We need a hub that joins a gearmotor's plastic shaft to a 3 mm acrylic lifting link, with no play at all, since a sensor reads the link's angle from the shaft.

From the link's outer face the shaft stands out 5.3 mm. It is 5.4 mm in diameter with two flats 3.7 mm apart, and its end takes a tapping screw with an 8 mm washer that pulls everything back against a shoulder. The link is 14 mm wide and has a hole for a 2 × 6 mm steel dowel, 5.3 mm from the axis. The shaft's flats lie parallel to the line from axis to dowel.

Torque reaches 0.13 N m at stall and reverses. One rover a year uses two hubs, on opposite sides.

Backlash is the problem, and a close bore alone cannot remove it. The bore is broached to the shaft's shape with 0.04 of room across the flats. An M3 set screw then presses on one flat and seats the other against the bore, so no play is left in either direction.

6061-T6 holds that thread, and a 15 mm round turned from bar leaves 1.2 outside the dowel hole. The length is 6, so the shaft ends 0.7 below the face and the washer clamps the hub, not the shaft's end.

The dowel hole is 1.98, a press fit, 5.3 from the axis. It runs right through, and the set screw sits at mid-length. Both ends are therefore alike, and one drawing and one jig serve both sides of the rover.

The part in build123d (millimetres):

```python
"""Link collar. The upper link's hub, dowelled and bonded to it. Both ends are alike, so it serves either side."""

from build123d import *

BASE = (Align.CENTER, Align.CENTER, Align.MIN)
LEAD_IN = 0.3
TT_SHAFT_D = 5.4
TT_FLATS = 3.7
COLLAR_D, COLLAR_T, DOWEL, DOWEL_R = 15, 6, (2, 6), 5.3  # the upper link's hub and the dowel that keys it
DOWEL_BORE = DOWEL[0] - 0.02
COLLAR_BORE = (TT_SHAFT_D + 0.06, TT_FLATS + 0.04)


def flatted(diameter, flats):
    """A circle with two flats, which face y."""
    with BuildSketch() as sketch:
        Circle(diameter / 2)
        Rectangle(diameter, flats, mode=Mode.INTERSECT)
    return sketch.sketch


def facing_rear(x, y, z):
    return Pos(x, y, z) * Rot(-90, 0, 0)


bore = flatted(*COLLAR_BORE)
with BuildPart() as part:
    Cylinder(COLLAR_D / 2, COLLAR_T, align=BASE)
    chamfer(part.edges().filter_by(GeomType.CIRCLE), LEAD_IN)
    extrude(bore, COLLAR_T, mode=Mode.SUBTRACT)
    with Locations((-DOWEL_R, 0)):
        Hole(DOWEL_BORE / 2)
    with Locations(facing_rear(0, COLLAR_D / 2, COLLAR_T / 2)):
        Hole(1.5, COLLAR_D / 2)  # M3

result = part.part
```
